A transformer and a choke sit potted in an aluminium cup, which gives off their heat to the cast back of a sealed battery housing. Your part fills the gap between cup and back.

The gap is 1.5 mm, set by the cup's screws and spacers, and it varies with the scatter of two castings. The cup's flat underside is 90 x 64 mm. Seen from above, with its middle as datum, the corner beyond x = 16 and y = -20 mm is missing. Two screw bosses, 9.6 mm across at the foot, stand on the back at (40, -29.5) and (-54.5, 28).

About 18 W must cross, with a temperature drop of a few kelvin at most. The back gets to about 85 °C. The part must not force the cup off its spacers, and must stay in place on the level back until the cup is lowered onto it. Volume: 40,000 a year.

The gap is fixed by other parts and varies, so whatever fills it has to be soft and start out thicker. I take a filled silicone gap pad of 3 W/mK, 2 mm thick when free. In the 1.5 mm gap it is squeezed by a quarter, and it still touches both faces if the gap comes out a few tenths wider. Being soft, it lets the screws pull the cup down onto its spacers.

The pad covers the whole flat underside, about 5,400 mm². The drop across it is 18 W x 0.0015 m / (3 W/mK x 0.0054 m²) = 1.7 K. Still air conducts about a hundredth as well.

The outline follows the cup: 90 x 64 mm with a 29 x 12 mm corner left out. A full rectangle would lie on the screw boss there. As a flat shape of one thickness, it is cut from sheet on a steel-rule die. The silicone's own tack holds it on the back until the cup clamps it, so it needs no adhesive layer to add thermal resistance.

The model, in build123d:

```python
"""Cup pad. A soft gap pad of 3 W/mK, drawn free; the cup squeezes it by a quarter."""

import math
from build123d import *

CAST_DRAFT = 1.5
CAST_R = 1
CUP = (96, 70, 55.5)
CUP_NOTCH = (29, 12)
CUP_WALL = 2
CUP_R = 5
CUP_PAD_T = 2


def tan(angle):
    return math.tan(math.radians(angle))


def profile(corners, plane=Plane.XY):
    """An outline through corners (u, v) or (u, v, radius)."""
    if sum(a[0] * b[1] - a[1] * b[0] for a, b in zip(corners, corners[1:] + corners[:1])) < 0:
        corners = corners[::-1]
    with BuildSketch(plane) as s:
        Polygon(*[c[:2] for c in corners], align=None)
        for u, v, radius in (c for c in corners if len(c) == 3):
            fillet(s.vertices().sort_by_distance((u, v, 0))[0], radius)
    return s.sketch


def cup_corners(inset):
    x, y, r = CUP[0] / 2 - inset, CUP[1] / 2 - inset, CUP_R - inset
    step_x, step_y = x - CUP_NOTCH[0], CUP_NOTCH[1] - y
    return [(-x, -y, r), (step_x, -y, r), (step_x, step_y, 3 + inset), (x, step_y, r), (x, y, r), (-x, y, r)]


def cup_outline(inset, z):
    return profile(cup_corners(inset - z * tan(CAST_DRAFT)), Plane.XY.offset(z))


with BuildPart() as p:
    extrude(cup_outline(CUP_WALL + CAST_R, 0), CUP_PAD_T)

result = p.part
```
